Between a cold centrifuge chamber and its lid, a ring must keep out moist room air and lead drips back into the bowl. It sits in a round hole of 236 mm radius in a 3 mm top plate. Taking that plate's upper face as zero, the bowl's brim lies under the plate at −3 and curves down to a wall of 230 mm radius. The shut lid is a flat sheet at +4, and a round ceiling of 226 mm radius hangs from it into the hole. The lid is lowered by hand and locked during runs, at about 5 °C inside and 23 °C outside. We need 200 a year.

The lid's height scatters with welds and bends, so I want a soft ring with a lot of squeeze. Closed-cell EPDM sponge stays soft when cold and takes up no water. The ring stands 6.6 mm above the plate, and the lid presses it to 4 mm: 2.6 / 6.6 is two fifths.

A lip goes down through the hole to the bowl's brim. It centres the ring against the 236 mm edge and covers the joint between plate and bowl, so drips run into the bowl. Outside the hole a 6 mm flange rests on the plate and gives room for glue. The inner edge stays at 231 mm radius or more, 5 mm clear of the ceiling. I mould the ring in one piece, because a strip bent to a circle would have a butt joint that can leak. The upper edges are rounded by 1.5 mm.

The model, in CadQuery:

```python
"""Rim gasket."""

import cadquery as cq

PLATE = 3
BOWL_R = 230
TOP_HOLE, GASKET_R, GASKET_H = BOWL_R + 6, BOWL_R + 12, 6.6  # soft sponge, squeezed by two fifths

GASKET_PROFILE = [
    (BOWL_R + 1, -PLATE + 0.8),
    (BOWL_R + 4, -PLATE),
    (TOP_HOLE, -PLATE),
    (TOP_HOLE, 0),
    (GASKET_R, 0),
    (GASKET_R - 0.5, GASKET_H),
    (BOWL_R + 1.2, GASKET_H),
]

gasket = (
    cq.Workplane("XZ")
    .polyline(GASKET_PROFILE)
    .close()
    .revolve(360, (0, 0, 0), (0, 1, 0))
    .faces(">Z")
    .edges()
    .fillet(1.5)
)

result = gasket
```
